- Keeps a stationary oil feed ring on the turning hub that it surrounds, and lets it float a little.
- Datum: rear face of the hub, on the spindle axis.
- Hub: 449.8 outside, 101 long. Eight M12 screws on a 406 circle pass through it, the first at 11.25 degrees, then every 45.
- Feed ring: bronze, bore 450, outside 550, 100 long, about 70 kg. A 550 cap at the hub's front end stops it there. Its torque arm stands on its rear face, from 245 off the axis outward.
- Spindle through the middle: 349.8.
- A valve body sits on the same hub face, centred at radius 207 and 123.75 degrees: 60 radially, 110 across, standing 60 high.
- The whole slides with the spindle; the ring pushes back with up to 5 kN.
- Oil mist inside a closed housing.
- 6 a year.

A flat washer on the hub's face does this, held by the hub's own eight screws. The hub is 1 mm longer than the feed ring, so the ring keeps that much end play however hard the screws are tightened.

I cut it by laser from 15 mm S355. Its outside of 480 overlaps the ring's 450 bore by 15 mm all round, and turns past the torque arm with 5 mm to spare. The bore of 352 clears the spindle by about 1 mm.

The valve body needs the same face, so a gap 114 wide is cut right through the rim, 2 mm clear at each side. That opens the washer into a C. It doesn't matter, since all eight screws remain, and the nearest holes keep about 14 mm of metal beside the gap. Over the remaining 1,300 mm of edge, 5 kN shears 15 mm of steel at well under 1 MPa. The holes are 13.5, drilled after cutting.

The side toward the hub also turns against the standing ring. Left sharp from the laser, the gap's two edges would scrape the bronze there, so they have a 1 mm chamfer. After drilling, that side is ground free of scale and burrs; the few tenths that this takes off the thickness don't matter.

The valve body's outer corners reach 243 from the axis. That clears the torque arm by just under 2 mm, but it is 18 mm beyond the hub, so the valve's foot passes over the ring too. I ask its designer for the same 1 mm chamfer on the foot's edges where they overhang the hub.

The part in build123d (millimetres):

```python
"""Feed keeper. z runs forward; the hub's rear face is at z = 15."""

import math
from build123d import *

CLEAR = {6: 6.6, 8: 9, 10: 11, 12: 13.5, 16: 17.5, 20: 22}


def circle(radius, count, start=0):
    turns = [math.radians(start + 360 * k / count) for k in range(count)]
    return [(radius * math.cos(a), radius * math.sin(a)) for a in turns]


SPINDLE_D = 350
OIL_SHUT = 123.75
OIL_HUB_R = 203
CHECK_R = 207
BLOCK_VALVE = (60, 110, 60)  # the valve body: radially, across, high
FEED_KEEPER_D = 480
FEED_KEEPER_T = 15
EDGE = 1  # chamfer of the gap's edges that sweep over the feed ring
FEED_HUB_HOLES = circle(OIL_HUB_R, 8, 11.25)
FLIP = Rot(180, 0, 0)


def top(z):
    return Plane.XY.offset(z)


def drilled(planes, points, d, depth):
    """Plain or tapped holes; a thread is drawn at its major diameter."""
    with Locations(*(planes if isinstance(planes, list) else [planes])), Locations(*points):
        Hole(d / 2, depth)


def section(*corners):
    """Half section of a round piece from (radius, height) corners; a third number chamfers that corner."""
    with BuildSketch(Plane.XZ) as half:
        Polygon(*[corner[:2] for corner in corners], align=None)
        for r, z, size in (corner for corner in corners if len(corner) == 3):
            chamfer(half.vertices().sort_by_distance((r, z, 0))[0], size)
    return half.sketch


def band(bore, d, start, length, edge=0):
    cut = (edge,) if edge else ()
    return section((bore / 2, start, *cut), (d / 2, start, *cut), (d / 2, start + length, *cut), (bore / 2, start + length, *cut))


CHECK_FACE = Plane(Rot(0, 0, OIL_SHUT) * Pos(CHECK_R, 0) * FLIP)

with BuildPart() as ring:
    revolve(band(SPINDLE_D + 2, FEED_KEEPER_D, 0, FEED_KEEPER_T), Axis.Z)
    with Locations(CHECK_FACE):
        Box(2 * BLOCK_VALVE[0], BLOCK_VALVE[1] + 4, 2 * FEED_KEEPER_T, mode=Mode.SUBTRACT)
    chamfer(ring.edges().filter_by(GeomType.LINE).group_by(Axis.Z)[-1], EDGE)  # this side is ground after drilling
    drilled(top(FEED_KEEPER_T), FEED_HUB_HOLES, CLEAR[12], FEED_KEEPER_T)

result = ring.part
```
